Behind the window of a robot's plastic shell sits a touch monitor, pressed forward by a bracket. The joint between the two has to be sealed, because the shell is wiped with spray every day and its formed wall is never quite flat.

- Centre of the window is the datum for all sizes.
- Window: 241 × 156 mm, corners R3.5. The monitor's glass, 240 × 155 mm, stands in it, flush outside.
- Monitor's frame behind it: 254 × 170 mm, corners R3.
- Gap between the shell's inner face and the frame: 2.7 mm.
- It must stay in place on the shell while the monitor is fitted from behind.
- It must not push the glass out of line or show in the window.
- 100 a year.

The outline leaves little to choose: frame outside, window inside with a small margin, a closed band 5.5 to 6 mm wide. What remains is how soft and how thick it is.

I take soft self-adhesive foam with closed cells, 4 mm thick. Open cells, squeezed so little, would soak up the spray and let it through. In the 2.7 mm gap it is squeezed by a third. That takes up an uneven wall and still presses everywhere, while a solid rubber this wide would need far more force and could bend the shell or the monitor's frame.

The adhesive side goes on the shell, so the gasket cannot slip when the monitor arrives from behind. The inner edge stands back from the window by 1 mm on each side, so the opening is 243 × 158 mm with corners R4.5. An edge that follows the window exactly leaves no margin: the glass has only 0.5 mm round it, so foam that bulges as it is squeezed, or is stuck on slightly off, shows there or catches the glass. It is cut by laser in one piece, so there is no joint at the corners where spray could creep in, and 100 a year need no cutting die.

The model, in CadQuery:

```python
"""Screen gasket."""

import cadquery as cq

SCREEN = (240, 155)
SCREEN_R = 3
SCREEN_CUT = (SCREEN[0] + 1, SCREEN[1] + 1, SCREEN_R + 0.5)  # the glass stands flush in this window
SCREEN_BODY = (254, 170, 30)
GASKET_CUT = (SCREEN_CUT[0] + 2, SCREEN_CUT[1] + 2, SCREEN_CUT[2] + 1)  # 1 back from the window all round, so that squeezed foam stays clear of the glass


def make_screen_gasket():  # foam between the shell and the monitor's frame, squeezed from 4 to 2.7
    window = cq.Workplane("XY").rect(*GASKET_CUT[:2]).extrude(4).edges("|Z").fillet(GASKET_CUT[2])
    return (
        cq.Workplane("XY")
        .rect(*SCREEN_BODY[:2])
        .extrude(4)
        .edges("|Z")
        .fillet(SCREEN_R)
        .cut(window)
    )


result = make_screen_gasket()
```
